Base plate of a car's pedal unit that slides lengthwise. It rides on four ball guide blocks, each 61 mm long and 34 mm wide, with four M4 threads at 26 × 26 mm. Datum is the middle of the four: they stand 80 mm apart lengthwise and 160 mm across, their tops in one plane.

On the plate stands the pedal post, slotted profile 40 mm long by 80 mm wide, its axis 15 mm behind the datum. Two of its cores, 20 mm to either side of that axis, can be tapped M8. An actuator pushes the post lengthwise with up to 1.5 kN, 124 mm above the blocks' tops. Nothing may stand out below the plate into the space between the blocks. Indoors; two a year.

The blocks cover 141 × 194 mm, and a 150 × 210 mm rectangle spans them with a little edge all round. At two a year it is laser-cut from 6061 plate.

Thickness comes from the post. At 9.53 mm the plate's top is 114.5 mm below the push, so 1.5 kN puts 172 Nm into it. The post's axis is 55 mm from the middle of the front blocks and 25 mm from that of the rear ones, so the plate ahead of it bends with 55/80 of this, 118 Nm: 118,000 / (210 × 9.53² / 6) = 37 MPa over the full width. Even if only the post's 80 mm carried it, less two countersinks of 17.9 mm, the 177 MPa would stay under the 240 MPa at which 6061-T6 yields, so the plate keeps the post upright.

Sixteen 4.5 mm holes match the blocks, with the screw heads on top, where a key reaches them. The post is held from below by two M8 screws in its cores. Their holes are countersunk in the underside, so the space between the blocks stays free. The post therefore goes on before the plate is lowered onto its blocks.

Without these eighteen holes the plate is a blank that can be fastened to nothing, so the model below cuts them all. The sixteen 4.5 mm holes lie 27 and 53 mm ahead of and behind the datum and 67 and 93 mm to either side of it. The two for the post are 9 mm wide, 15 mm behind the datum and 20 mm to either side, countersunk at 90° to 17.9 mm from below.

The model, in build123d:

```python
"""Pedal carriage: x runs rearward from the datum, y across, z up from the underside."""

from collections import defaultdict
from build123d import *

UNDER = (Align.CENTER, Align.CENTER, Align.MAX)
SHEET, THIN, PLATE, SLAB = 3.04, 6.35, 9.53, 19.05
CORNER = 4
SMALL_GRID = 30
PITCH = {4: 0.7, 5: 0.8, 6: 1, 8: 1.25, 10: 1.5, 12: 1.75, 16: 2}
TAP_DRILL = {4: 3.3, 5: 4.2, 6: 5, 8: 6.8, 10: 8.5, 12: 10.2, 16: 14}
THREADS = {"tap": {d: (PITCH[d], TAP_DRILL[d]) for d in PITCH}, "fine": {8: (1, 7), 12: (1.5, 10.5), 22: (1, 21)}}  # pitch and tap drill; switches and glands have fine threads
BRACE_HEAD = (96, 76, 38)
WEAR_PAD_T = 5
HEAD_T = 38
TOP_PLATES = {"Front top plate": (-72, 82), "Middle top plate": (-104, 45), "Rear top plate": (-45, 72)}
PANELS = ("Front panel", "Floor panel", "Console panel", "Floor panel", "Floor panel")
PEDAL_CARRIAGE = (150, 210)
THICK = {
    **dict.fromkeys(["Corner sole", "Bed strap", "Chain bracket", "Side plate", "Side lug", "Post bed", *TOP_PLATES, "Door top plate", "Catch top plate",
                     "Hinge cheek", "Strike", "Short strike", "Saddle", "Doubler", "Guide cheek", *PANELS, "Floor strip", "Rear floor", "Left step", "Right step",
                     "Trolley cheek", "Drive cheek", "Head cheek", "Console foot", "Console cheek", "Steering arm", "Tilt link", "Pedal carriage", "Toe back", "Toe plate"], PLATE),
    **dict.fromkeys(["Corner cap", "Post foot", "Fixed foot", "Hinge packer", "Catch arm", "Rod wedge", "Rear wedge", "Carriage", "Head arm", "Left head arm",
                     "Jack bed", "Jack plate", "Shaft foot", "Lift arm", "Lift link", "Carrier beam", "Cable arm", "Cable hanger", "Actuator stand",
                     "Lift lug", "Riser lug", "Lift packer", "Platform end", "Steering table", "Sensor wall", "Sensor lug", "Pedal slide", "Toe gusset"], SLAB),
    **dict.fromkeys(["Side cheek", "Display plate", "Pendant plate", "Guard plate"], THIN),
    "Column cover": SHEET, "Wear pad": WEAR_PAD_T, "Hinge shoe": 12, "Roof head": HEAD_T, "Front head": HEAD_T, "Rear head": HEAD_T, "Truss node": SMALL_GRID, "Brace head": BRACE_HEAD[2],
}
HOLES = defaultdict(list)
DRILL_POINT = 0.3


def screw_holes(piece):
    """Cuts the piece's hole series into the part that is being built."""
    series = defaultdict(list)
    for *cut, at, out in HOLES[piece]:
        series[(*cut, out)].append(Plane(at, z_dir=out))
    for (kind, d, depth, drilled, _), mouths in series.items():
        with Locations(mouths):
            if kind == "flush":
                Cone(d / 2 - depth, d / 2, depth, align=UNDER, mode=Mode.SUBTRACT)
            else:
                Cylinder(d / 2, depth, align=UNDER, mode=Mode.SUBTRACT)
            if drilled:
                drill = THREADS[kind][d][1] if kind in THREADS else d
                Cylinder(drill / 2, drilled, align=UNDER, mode=Mode.SUBTRACT)
                with Locations((0, 0, -drilled)):
                    Cone(0, drill / 2, DRILL_POINT * drill, align=UNDER, mode=Mode.SUBTRACT)


def outline(points, radius=CORNER):
    """A polygon with rounded corners."""
    turn = sum(a[0] * b[1] - a[1] * b[0] for a, b in zip(points, points[1:] + points[:1]))
    with BuildSketch() as sketch:
        Polygon(*(points if turn > 0 else points[::-1]), align=None)
        if radius:
            fillet(sketch.vertices(), radius)
    return sketch.sketch


def span(u0, u1, v0, v1):
    return [(u0, v0), (u1, v0), (u1, v1), (u0, v1)]


def centred(w, h):
    return span(-w / 2, w / 2, -h / 2, h / 2)


piece = "Pedal carriage"
points = centred(*PEDAL_CARRIAGE)
bores = ()
radius = CORNER

# Each hole: kind, diameter, depth, depth of a further drill, middle of its mouth, way out
HOLES[piece] += [("clear", 4.5, PLATE, 0, (x, y, PLATE), (0, 0, 1)) for x in (-53, -27, 27, 53) for y in (-93, -67, 67, 93)]  # M4, into the guide blocks
for y in (-20, 20):  # M8, from below into the post's cores
    HOLES[piece] += [("clear", 9, PLATE, 0, (15, y, 0), (0, 0, -1)), ("flush", 17.92, 4.46, 0, (15, y, 0), (0, 0, -1))]

with BuildPart() as part:
    with BuildSketch():
        add(outline(points, radius))
        for x, y, d in bores:
            with Locations((x, y)):
                Circle(d / 2, mode=Mode.SUBTRACT)
    extrude(amount=THICK[piece])
    screw_holes(piece)

result = part.part
```
